Please design the brace between a steering column and the sheet it passes through. The column is a vertical tube, 120 mm across, and its axis is the datum. A 5 mm pan meets it with its underside at z 1,110. Its top end is welded into a 10 mm deck, whose upper face is at z 1,345. Below, an octagonal collar, 200 across flats, surrounds the column with its top at z 1,088. One brace stands ahead of the column and one behind.

The wheel's peak pull bends the column fore and aft with about 10 kN m at this height, and the wheel pushes up on the column's lower end, inside the collar, with 15 kN. The leg turns underneath, with its top at z 1,055, so nothing may hang down to it. Mud and water reach the place. 120 a year.

Pan and deck hold the column as a pair: 10 kN m over the 0.23 m between them is about 44 kN along each sheet, and at the pan the pull itself is added. So the brace needn't carry the whole bending. But the pan is only 5 mm thick and would flex round the column if it took the push and the rest of the bending at the tube's edge alone. The brace fills the 22 mm between collar and pan and spreads the load along the pan, out to 145 mm from the axis.

It is laser-cut from 10 mm S355 and welded to column, collar and pan. At that thickness it takes a proper fillet on both sides. Column and pan are welded first, while the collar is still off: a torch doesn't get into a slot 22 mm high and 40 deep. On the collar the fillets run in from the flat only as far as the torch reaches. That will do, as the push goes into the column's end and not through the collar.

Along the collar it runs to 112 mm, 12 past the flat. From there the lower edge rises to the pan and leaves a 3 mm end face, so the depth fades out instead of stopping dead in the thin sheet. Nothing reaches below z 1,088, which keeps it 33 mm above the turning leg. The shape is symmetrical through its thickness, so the same blank serves ahead of the column and behind.

CAD program (build123d, mm):

```python
"""Column gusset."""

import math
from build123d import *

PLATE = 10
CHIN_Z = 1110
COLUMN = 120
COLLAR_THICK = 25
V_RING = (134, 8)
LEG_TOP = 1055


def turns(points, closed):
    """Each corner with the ways into it and out of it, its radius, and the angle by which the line turns left there."""
    spots = [Vector(p[0], p[1]) for p in points]
    for k, p in enumerate(spots):
        into, out = (p - spots[k - 1]).normalized(), (spots[(k + 1) % len(spots)] - p).normalized()
        if not closed and k in (0, len(spots) - 1):
            into = out = out if k == 0 else into
        yield p, into, out, (points[k][2:] or [0])[0], math.atan2(into.cross(out).Z, into.dot(out))


def path(points, closed=False):
    """Lines through the points (u, v) or (u, v, radius), rounded at the corners."""
    ends, edges = [], []
    for p, into, out, radius, angle in turns(points, closed):
        run = radius * math.tan(abs(angle) / 2)
        ends.append((p - into * run, p + out * run))
        if run > 1e-6:
            edges.append(Edge.make_tangent_arc(p - into * run, into, p + out * run))
    for a, b in zip(ends, ends[1:] + ends[:closed]):
        if (b[0] - a[1]).length > 1e-6:
            edges.append(Edge.make_line(a[1], b[0]))
    return Wire(edges)


def outline(points):
    face = Face(path(points, True))
    return face if face.normal_at().Z > 0 else -face


COLLAR_Z = LEG_TOP + V_RING[1]

with BuildPart() as part:
    with BuildSketch(Plane.YZ):
        add(outline([(COLUMN / 2, COLLAR_Z + COLLAR_THICK), (112, COLLAR_Z + COLLAR_THICK), (145, CHIN_Z - 3), (145, CHIN_Z), (COLUMN / 2, CHIN_Z)]))
    extrude(amount=PLATE / 2, both=True)

result = part.part
```
